- Holds a small servo motor on a robot's casting and lets the fitter tension its belt.
- Datum: the motor's shaft, with the belt running along x.
- Motor: 60 square, pilot Ø50 and 3 high, four holes for M5 on a 70 circle at 45° to x. Its flange is 8 thick, and its screws enter from the motor's side.
- Casting: four M5 threads at x = ±21, y = ±42. At one of the three places these screws also come from the motor's side.
- The motor has to shift 3 mm either way along x.
- Pocket in the casting: 82 × 101, corners R13.
- Belt pull up to 190 N, 29 mm in front of the motor's face.
- Three to an arm, 900 a year.

Laser-cut S235 suits 900 flat plates a year, with only the pilot bored and the motor's threads tapped afterwards. The blank is 76 × 100, which leaves 3 mm each way in the 82 mm pocket. Its corners are R13 like the pocket's, since R12 corners would meet them after 2.87 mm, 0.13 mm short of the travel needed.

Four slots along x, 5.5 wide with 6 mm between end centres, give that travel. The casting's screws lie at y = ±42, so a 10 mm washer ends 7 mm outside the motor's body and the same plate works with screws from either side. At 5 kN a screw, four of them grip with about 3 kN of friction, far above the 190 N belt pull.

The motor's screws thread into the plate, so there are no loose nuts to hold. At 6.35 thick it takes 6 mm of an M5 × 14, and nothing stands out toward the pulley. The plate is zinc plated.

The model, in FreeCAD:

```python
"""Motor plate."""

import math
import FreeCAD as App
import Part
from FreeCAD import Vector

LEAD = 0.5  # lead-in of bores and spigots
CLEARANCE = {3: 3.4, 4: 4.5, 5: 5.5, 6: 6.6, 8: 9, 10: 11}
SERVO_400 = dict(pilot=50, circle=70, screw=5)
MOTOR_PLATE_L, MOTOR_PLATE_W, MOTOR_PLATE_T, MOTOR_PLATE_R, SLOT_TRAVEL = 76, 100, 6.35, 13, 6  # corners as round as the pocket's, for the full travel
MOTOR_PLATE_SCREWS = [(u, v) for u in (-21, 21) for v in (-42, 42)]


def polar(r, angle):
    return r * math.cos(math.radians(angle)), r * math.sin(math.radians(angle))


def circle(d, count, start=0.0):
    return [polar(d / 2, start + 360 * k / count) for k in range(count)]


def slot(u, v, travel, width, height):
    """A slot along x, centred on (u, v)."""
    a, r = travel / 2, width / 2
    wire = Part.Wire([
        Part.LineSegment(Vector(u - a, v - r, 0), Vector(u + a, v - r, 0)).toShape(),
        Part.Arc(Vector(u + a, v - r, 0), Vector(u + a + r, v, 0), Vector(u + a, v + r, 0)).toShape(),
        Part.LineSegment(Vector(u + a, v + r, 0), Vector(u - a, v + r, 0)).toShape(),
        Part.Arc(Vector(u - a, v + r, 0), Vector(u - a - r, v, 0), Vector(u - a, v - r, 0)).toShape(),
    ])
    return Part.Face(wire).extrude(Vector(0, 0, height))


def motor_screws(servo):
    return circle(servo["circle"], 4, 45)


def motor_plate_blank():
    """Slots along x set the belt's tension."""
    plate = Part.makeBox(MOTOR_PLATE_L, MOTOR_PLATE_W, MOTOR_PLATE_T, Vector(-MOTOR_PLATE_L / 2, -MOTOR_PLATE_W / 2, 0))
    corners = [e for e in plate.Edges if e.BoundBox.ZLength > MOTOR_PLATE_T / 2]
    plate = plate.makeFillet(MOTOR_PLATE_R, corners)
    for u, v in MOTOR_PLATE_SCREWS:
        cutter = slot(u, v, SLOT_TRAVEL, CLEARANCE[5], MOTOR_PLATE_T + 2)
        cutter.translate(Vector(0, 0, -1))
        plate = plate.cut(cutter)
    return plate


plate = motor_plate_blank()

# motor pilot
pilot_r = SERVO_400["pilot"] / 2
plate = plate.cut(Part.makeCylinder(pilot_r, MOTOR_PLATE_T + 2, Vector(0, 0, -1)))
plate = plate.cut(Part.makeCone(pilot_r, pilot_r + LEAD, LEAD, Vector(0, 0, MOTOR_PLATE_T - LEAD)))

# motor screws
for x, y in motor_screws(SERVO_400):
    plate = plate.cut(Part.makeCylinder(SERVO_400["screw"] / 2, MOTOR_PLATE_T + 2, Vector(x, y, -1)))

result = plate.removeSplitter()
Part.show(result)
```
